A cable of 10 to 14 mm enters a connector hood through this part, which screws into a PG16 hole (22.5 × 1.411 mm, 12 mm deep) and presses a rubber washer, 2 mm thick and 29 mm across, on the hole's face. At its outer end it carries a nut with a 24 × 2 mm thread, whose inner cone narrows from 21.4 to 15 mm and must close this part on a rubber sleeve of 19.4 mm outside diameter, 14.2 mm bore and 12.3 mm length, then let it spring open when undone. The joint has to keep out water jets and hold a cable pull of 100 N, among oil and coolant from −25 to +100 °C; fitters use a 27 mm spanner, and the yearly need is 100,000.

The outer end must bend and recover while the rest stays stiff enough for two threads. PA6 does both and stands oil. It is injection moulded: a split cavity forms the threads, and slides along the axis form the fingers and the bore.

Twelve fingers, 11 mm long, thin from 1.0 mm at the root to 0.8 mm at the tip. The slots are 1.7 mm wide at the tips, so the 21 mm crown can close by 12 × 1.7 / π = 6.5 mm, to 14.5 mm. The fingers therefore don't jam against each other before the cone's 15 mm.

Water could pass through the slots. So the sleeve's foot sits below them, in an unbroken recess 1.5 mm deep and 19.0 mm wide at its floor, which squeezes it there by 0.4 mm. The ledge beneath has a 15 mm bore, which passes the thickest cable and still carries the sleeve. A hexagon 27 mm across flats presses the washer.

The part in build123d (millimetres):

```python
"""Gland body."""

from math import radians, tan
from build123d import *

PG_D = 22.5
WASHER_T = 2
WASHER_SQUEEZE = 0.3
GLAND_AF = 27
HEX_H = 5.5
HEX_CORNERS = 30.5
ENTRY_L, ENTRY_BORE, GLAND_BORE, SEAT_T = 8, 17.8, 15, 2
NUT_THREAD = 24
NUT_THREAD_L = 9.5
FINGERS, FINGER_D, FINGER_T, FINGER_L, FINGER_GAP = 12, 21.2, 0.9, 11, 1.5
SLEEVE_FOOT = 1.5
SLEEVE_GRIP = 0.2
DOME_D = 25.6
DRAFT = 0.5
HEX_Z = WASHER_T - WASHER_SQUEEZE
FINGER_Z = HEX_Z + HEX_H + NUT_THREAD_L
SLEEVE_Z = FINGER_Z - SLEEVE_FOOT


def outline(*corners):
    """A face through corners (x, y) or (x, y, radius)."""
    with BuildSketch() as face:
        Polygon(*[c[:2] for c in corners], align=None)
        for x, y, radius in (c for c in corners if len(c) == 3):
            fillet(face.vertices().sort_by_distance((x, y, 0))[0], radius)
    return face.sketch if face.face().normal_at().Z > 0 else Sketch([-face.face()])


def turned(*corners):
    """A solid of revolution about z through corners (r, z) or (r, z, radius)."""
    with BuildPart() as body:
        with BuildSketch(Plane.XZ):
            add(outline(*corners))
        revolve(axis=Axis.Z)
    return body.part


def hexagon(height, corners, taper=0):
    """The gland's spanner flats, with blunted corners that fall away at the outer end."""
    r, edge = corners / 2, (corners - DOME_D) / 2
    with BuildPart() as flats:
        with BuildSketch():
            RegularPolygon(GLAND_AF / 2, 6, major_radius=False)
        extrude(amount=height, taper=taper)
        add(turned((0, 0), (r, 0), (r - height * tan(radians(taper)), height - edge / 3), (r - edge, height), (0, height)), mode=Mode.INTERSECT)
    return flats.part


seat, tip, top = FINGER_D / 2 - FINGER_T, FINGER_Z + FINGER_L, HEX_Z + HEX_H
lean, flare = FINGER_L * tan(radians(DRAFT)), (FINGER_Z + ENTRY_L) * tan(radians(DRAFT))
with BuildPart() as body:
    with Locations((0, 0, HEX_Z)):
        add(hexagon(HEX_H, HEX_CORNERS))
    add(turned((0, -ENTRY_L), (PG_D / 2 - 0.8, -ENTRY_L), (PG_D / 2, 0.8 - ENTRY_L), (PG_D / 2, top + 1), (NUT_THREAD / 2, top + 1.7),
               (NUT_THREAD / 2, FINGER_Z - 1), (FINGER_D / 2, FINGER_Z), (FINGER_D / 2 - lean, tip, 0.4), (0, tip)))
    add(turned((0, -ENTRY_L), (ENTRY_BORE / 2 + flare, -ENTRY_L), (ENTRY_BORE / 2, SLEEVE_Z - 2 * SEAT_T), (GLAND_BORE / 2, SLEEVE_Z - SEAT_T),
               (GLAND_BORE / 2, SLEEVE_Z), (seat - SLEEVE_GRIP, SLEEVE_Z), (seat - lean, FINGER_Z), (seat, tip), (0, tip)), mode=Mode.SUBTRACT)
    with BuildSketch(Plane.XY.offset(FINGER_Z)):
        with PolarLocations(FINGER_D / 2, FINGERS, start_angle=180 / FINGERS):
            Rectangle(4 * FINGER_T, FINGER_GAP)
    extrude(amount=FINGER_L, taper=-DRAFT, mode=Mode.SUBTRACT)

result = body.part
```
